In the fluid brake of an exoskeleton's knee, discs that turn with the shaft alternate with fixed ones, and this piece keeps two turning discs apart. It slips over a 41 mm sleeve and is clamped in a stack with 16 others; between its two discs stands a fixed disc, 0.3 mm thick with a 44.2 mm bore, which needs a fluid gap of 0.15 to 0.25 mm on each face. The magnetic flux runs along the axis and has to cross those gaps, not pass beside them; 340 pieces are needed a year.

An iron ring here would lead the flux past the fluid gaps, so the spacer is 304 stainless, which is practically non-magnetic and doesn't rust.

Its thickness is the fixed disc plus two gaps in the middle of their range: 0.3 + 2 × 0.2 = 0.7 mm. Errors add up over 17 spacers; 0.03 mm on each would shift the last disc by 0.5 mm, more than a whole gap. Rolled sheet isn't even enough for that. The rings are laser-cut from 0.8 mm sheet and ground on both faces. A gap may stray by 0.05 mm, which leaves each of the 17 spacers 0.003 mm, too little to rely on grinding to size alone. So each brake's rings are ground in one load with the spacers of its fixed discs, which are 0.7 mm thick too: an error in thickness is then the same in both stacks, and the discs stay in step.

The bore is 41.24 mm, 0.12 mm free of the sleeve all round. The outside is 43.6 mm, which keeps 0.3 mm from the fixed disc's bore. That leaves a plain ring 1.18 mm wide, enough to clamp, and 340 a year don't justify a punching die.

CAD program (build123d, mm):

```python
"""Inner disc spacer."""

from build123d import *

SPACER_T = 0.7
DISC_R1 = 22.1
DISC_GAP = 0.3
COIL_SLEEVE_D = 41


def turn(profile):
    """Revolves a half section of (radius, z) about z."""
    revolve(Face(Wire.make_polygon([(r, 0, z) for r, z in profile])), Axis.Z)


def bush(bore, outside, low, high, lead=0):
    """Half section of a plain ring, with chamfers outside."""
    r, big = bore / 2, outside / 2
    skin = [(big - lead, low), (big, low + lead), (big, high - lead), (big - lead, high)] if lead else [(big, low), (big, high)]
    return [(r, low), *skin, (r, high)]


DISC_PLAY = 0.12
profile = bush(COIL_SLEEVE_D + 2 * DISC_PLAY, 2 * (DISC_R1 - DISC_GAP), 0, SPACER_T)

with BuildPart() as piece:
    turn(profile)

result = piece.part
```
